Fluid at up to 16 MPa drives this part along a caliper's 34 mm bore to push the brake pad, and a nut inside it pushes with up to 8 kN for the hand brake while trying to turn it with 8.8 N·m. From the pad's face, when home: the pad has a peg 4.5 mm wide and 2 mm high; a rubber boot's bead, 2.8 mm thick with a 27.4 mm bore, grips at 4 to 6.5 mm; an adjusting bolt's tip reaches 8 mm, where the nut's hexagon, 19.7 mm across flats and 5 mm thick, must bear; the bore's seal lies at 19 to 23 mm, a fixed cover 21.6 mm across starts at 35 mm, and a fixed ring is at 53.5 mm. Behind the nut go a 22 x 16 mm spring, a 1 mm washer and a circlip for a 25 mm bore; travel is 15 mm, salt and dust reach the front, and 50,000 are made yearly.

A cup holds the nut and its spring, and lets the fixed cover reach inside. It is cold extruded in C10C, ground to 33.92 mm for 0.08 mm of clearance, and hard chromed against rust and wear at the seal.

The circlip's groove leaves the thinnest wall, 3.86 mm, with a hoop stress of about 16 × 13.1 / 3.86 = 54 MPa. The length is 49 mm. After 15 mm of travel about 9 mm of full diameter still lies behind the seal, and at home the end clears the fixed ring by 4.5 mm.

The nut sits in a hexagon socket, 20 mm across flats and 4 mm deep, on 8 mm of floor. The face has two crossed slots, 5 mm wide and 2.5 mm deep. They take the pad's peg, which stops the piston turning, at any quarter turn, and also the tool that winds it back.

A 29 mm neck, 2.5 mm wide, pinches the boot's bead.

The part in CadQuery (millimetres):

```python
"""Piston."""

import math

import cadquery as cq

BORE = 34
PISTON_D = 33.92
PISTON_L = 49
PISTON_BORE = 25
SLOT_W, SLOT_DEPTH = 5, 2.5
NECK_D, NECK_Z, NECK_W = 29, 4, 2.5  # groove for the boot
FLOOR = 8
SOCKET_AF = 20
SOCKET_DEPTH = 4
FLANGE_T = 5
NUT_SPRING = (22, 2.5, 16)
SHIM_T = 1
PISTON_GROOVE = (26.2, FLOOR + FLANGE_T + NUT_SPRING[2] + SHIM_T - 0.1, 1.3)  # d, z, width


def turned(corners):
    """A solid of revolution from corners (r, z)."""
    return cq.Workplane("XZ").polyline(corners).close().revolve(360, (0, 0, 0), (0, 1, 0))


def groove(r, d, z, width):
    """Corners of a groove in a wall of radius r, going up."""
    return [(r, z), (d / 2, z), (d / 2, z + width), (r, z + width)]


r, inside = PISTON_D / 2, PISTON_BORE / 2
piston = turned([(0, 0), (r - 1, 0), (r, 1), *groove(r, NECK_D, NECK_Z, NECK_W), (r, PISTON_L - 2), (r - 0.7, PISTON_L), (inside, PISTON_L),
                 *groove(inside, *PISTON_GROOVE)[::-1], (inside, FLOOR + SOCKET_DEPTH), (0, FLOOR + SOCKET_DEPTH)])
socket = (
    cq.Workplane("XY")
    .workplane(offset=FLOOR)
    .polygon(6, SOCKET_AF / math.cos(math.pi / 6))
    .extrude(SOCKET_DEPTH)
)
piston = piston.cut(socket)

# for the pad's peg and the wind-back tool
slot = cq.Workplane("XY").box(BORE + 2, SLOT_W, SLOT_DEPTH, centered=(True, True, False))
piston = piston.cut(slot).cut(slot.rotate((0, 0, 0), (0, 0, 1), 90))

result = piston
```
